The last gear of a servo turns the output at 0.29 N m stall. Please design it around these neighbours; z = 0 is the underside of its teeth, dimensions in mm.

- Pinion, 6.0 from the axis: hardened steel, 9 teeth, module 0.3, 25°, shift +0.2, teeth from −0.35 to 2.55. Ratio 31:9.
- Ball bearing 5 × 8 × 2, from z = 4.25 to 6.25. Its inner ring ends at Ø5.9 and its outer starts at Ø7.1.
- Splined shaft end: pressed in from above by a Ø3.01 knurled shank 3.65 long; the shoulder of its Ø4.35 neck rests at z = 7.65.
- Plastic coupling: Ø3.03, 4 long, pressed in from below.
- Stop pin: Ø1.2 × 4, radial, at z = 3.2, outer end 4.9 from the axis. It takes 64 N sideways.
- Housing: Ø10.2 round the teeth, Ø8.2 from z = 2.7 to the bearing, Ø5.2 above it. On the side away from the pinion the Ø8.2 opens into a half-ring track of Ø10.1 for the stop pin, whose ends stop it at 90° either way.

Pulls on the output go into the bearing's inner ring. 100,000 a year.

Wheel, hub and bearing journal must run true to each other, so they are turned in one holding from C360 brass. The 31 teeth are then hobbed; the hub above them is smaller than their roots, so the hob runs out freely.

At stall the teeth carry 0.29 / 0.00465 = 62 N. A 2.5 mm face brings them to about 62 / (2.5 × 0.3 × 0.4) = 210 MPa, against some 300 MPa yield for half-hard brass.

The hub is 7.8 mm across, which gives the stop pin 2.4 mm of seat. Its top steps down to 5.9 mm, so it presses on the inner ring and stays 0.1 mm clear of the outer one.

The journal is turned to 4.98 mm. The knurled shank swells it slightly as it goes in, and the play left over lets the bearing slide on. One 3 mm bore runs right through and takes the shank from above and the coupling from below.

The part in FreeCAD (millimetres):

```python
"""Output gear."""

import math

import FreeCAD as App
import Part
from FreeCAD import Vector


class Gear:
    def __init__(self, module, teeth, shift, addendum=1, pressure_angle=20):
        self.module = module
        self.teeth = teeth
        self.shift = shift
        self.addendum = addendum
        self.pressure_angle = pressure_angle


CAP_H, MIDDLE_H, COVER_H, TURRET_H = 5.5, 11, 7, 4.1
LOWER_SEAM = CAP_H
UPPER_SEAM = LOWER_SEAM + MIDDLE_H
SPIGOT_H = 0.5
DECK_TOP = UPPER_SEAM + SPIGOT_H
LOBE_ROOF = 0.9
BACKLASH = 0.015
ROOT_ROUND = 0.3
OUTPUT_WHEEL = Gear(0.3, 31, -0.2, 1, 25)
FACE_A, FACE_B, FACE_C, FACE_OUT = 0.7, 0.8, 1.1, 2.5
WHEEL_GAP = 0.35
END_PLAY = 0.05
BREAK = 0.1
WELL_DEPTH = 0.4
THRUST_H = 0.15
WELL_FLOOR = DECK_TOP - WELL_DEPTH
Z_A = WELL_FLOOR + THRUST_H + END_PLAY
Z_B = Z_A + FACE_A + WHEEL_GAP
Z_C = Z_B + FACE_B + WHEEL_GAP
Z_OUT = Z_C + FACE_C + WHEEL_GAP
TURRET_TOP = UPPER_SEAM + COVER_H + TURRET_H
NECK_D, COLLAR_BLEND, COLLAR_H = 4.35, 0.15, 0.5
BEARING_BORE = 5
BEARING_W = 2
INNER_RING_D = 5.9
BEARING_Z = TURRET_TOP - LOBE_ROOF - BEARING_W
HUB_D, HUB_STEP = 7.8, 0.1
STOP_PIN_D = 1.2
STOP_PIN_L = 4
STOP_PIN_REACH = 4.9
STOP_PIN_Z = Z_OUT + FACE_OUT + BREAK + STOP_PIN_D / 2
OUTPUT_BORE = 3
COLLAR_TOP = TURRET_TOP + COLLAR_H
JOURNAL_D = BEARING_BORE - 0.02


def tip_d(gear):
    return gear.module * (gear.teeth + 2 * gear.addendum + 2 * gear.shift)


def root_d(gear):
    return gear.module * (gear.teeth - 2.5 + 2 * gear.shift)


def polar(r, angle):
    return Vector(r * math.cos(angle), r * math.sin(angle), 0)


def toothed(gear):
    """The outline of an involute gear with round roots, and a tooth on +x."""
    pressure, pitch = math.radians(gear.pressure_angle), 2 * math.pi / gear.teeth
    pitch_r, root, tip = gear.module * gear.teeth / 2, root_d(gear) / 2, tip_d(gear) / 2
    base = pitch_r * math.cos(pressure)
    thick = gear.module * (math.pi / 2 + 2 * gear.shift * math.tan(pressure)) - BACKLASH

    def half(r):
        roll = math.acos(min(base / r, 1))
        return thick / (2 * pitch_r) + math.tan(pressure) - pressure - math.tan(roll) + roll

    foot = max(base, root + ROOT_ROUND * gear.module)
    flank = (foot, (foot + tip) / 2, tip)
    edges = []
    for k in range(gear.teeth):
        mid = k * pitch
        rising = [polar(r, mid - half(r)) for r in flank]
        falling = [polar(r, mid + half(r)) for r in reversed(flank)]
        next_foot = polar(foot, mid + pitch - half(foot))
        edges += [
            Part.Arc(*rising).toShape(),
            Part.Arc(rising[-1], polar(tip, mid), falling[0]).toShape(),
            Part.Arc(*falling).toShape(),
            Part.Arc(falling[-1], polar(root, mid + pitch / 2), next_foot).toShape(),
        ]
    return Part.Face(Part.Wire(edges))


def turned(points):
    """A turned solid from (radius, height) points."""
    corners = [Vector(r, 0, z) for r, z in points]
    section = Part.Face(Part.makePolygon(corners + corners[:1]))
    return section.revolve(Vector(0, 0, 0), Vector(0, 0, 1), 360)


def output_profile():
    """Radius and height along the outside of the output gear, from the wheel up to the collar, which blends into the neck."""
    top, shoulder = COLLAR_TOP - Z_OUT, BEARING_Z - Z_OUT
    journal = JOURNAL_D / 2
    return [(HUB_D / 2, FACE_OUT), (HUB_D / 2, shoulder - HUB_STEP),
            (INNER_RING_D / 2, shoulder - HUB_STEP), (INNER_RING_D / 2, shoulder), (journal, shoulder),
            (journal, top - COLLAR_BLEND), (NECK_D / 2, top)]


top, bore = COLLAR_TOP - Z_OUT, OUTPUT_BORE / 2
wheel = toothed(OUTPUT_WHEEL).extrude(Vector(0, 0, FACE_OUT))
hub = turned([(0, FACE_OUT), *output_profile(), (0, top)])
gear = wheel.fuse(hub)
gear = gear.cut(turned([(0, 0), (bore + BREAK, 0), (bore, BREAK), (bore, top - BREAK), (bore + BREAK, top), (0, top)]))

# Seat of the stop pin, whose inner end keys the plastic coupling
pin_seat = Part.makeCylinder(STOP_PIN_D / 2, STOP_PIN_L,
                             Vector(STOP_PIN_REACH - STOP_PIN_L, 0, STOP_PIN_Z - Z_OUT), Vector(1, 0, 0))
result = gear.cut(pin_seat)
Part.show(result)
```
